- Holds the capillary at the front of a charged-spray nozzle, and is taken off by hand to clean or change it.
- It screws into a plastic sleeve, 16 mm across. Datum: the sleeve's front face. The sleeve has an M6 x 1 thread 10 mm deep, in a hole 12 mm deep that leads on to a 3.5 mm liquid duct.
- The capillary is a steel tube, 0.9 mm outside, 0.5 mm bore, 14 mm long. Its tip must stand at least 5 mm free in front of everything else.
- Liquid at up to 8 kV passes through at 0.2 to 8 ml a minute, and must not leak at the thread.
- Pesticide mixes. 5 a year.

The guide carries live liquid and is handled often, so it is an insulator that stands the spray mix: PVC, turned from bar. Thread, body and liquid way are cut in one chucking; the cone and the capillary's seat follow from the other end.

The M6 shank is 8 mm long and stays clear of the hole's end. A relief, 4.6 mm across and 2 mm long, lets the shoulder of the 9 mm body seat on the sleeve. PTFE tape seals the thread.

The body stands 12 mm forward. Its last 3 mm taper to 4 mm across, so little surface is left beside the tip for drops to hang on. The capillary is bonded in a 0.95 mm seat, 8 mm deep, which leaves 6 mm of its 14 mm free when its rear end is level with the seat's. No shoulder stops it there, so a gauge holds the tip at 6 mm until the bond has set. Behind the seat the way widens to 2 mm, so that only the capillary itself throttles the flow.

CAD program (build123d, mm):

```python
"""Needle guide."""

from build123d import *

NOSE_D, NOSE_L, NOSE_TIP = 9, 12, (4, 3)  # the needle guide, and its cone: diameter, length
NOSE_THREAD = 6
NOSE_SHANK = 8
NOSE_RELIEF = (4.6, 2)
NOSE_WAY = 2
NEEDLE_SEAT = (0.95, 8)


def turned(profile):
    """A solid of revolution about z, from its (radius, z) corners."""
    with BuildPart() as piece:
        with BuildSketch(Plane.XZ):
            Polygon(*profile, align=None)
        revolve(axis=Axis.Z)
    return piece.part


r, thread, relief, way, seat = NOSE_D / 2, NOSE_THREAD / 2, NOSE_RELIEF[0] / 2, NOSE_WAY / 2, NEEDLE_SEAT[0] / 2

result = turned([(way, -NOSE_SHANK), (thread - 0.7, -NOSE_SHANK), (thread, 0.7 - NOSE_SHANK), (thread, -NOSE_RELIEF[1]), (relief, -NOSE_RELIEF[1]), (relief, 0), (r, 0), (r, NOSE_L - NOSE_TIP[1]),
               (NOSE_TIP[0] / 2, NOSE_L), (seat, NOSE_L), (seat, NOSE_L - NEEDLE_SEAT[1]), (way, NOSE_L - NEEDLE_SEAT[1])])
```
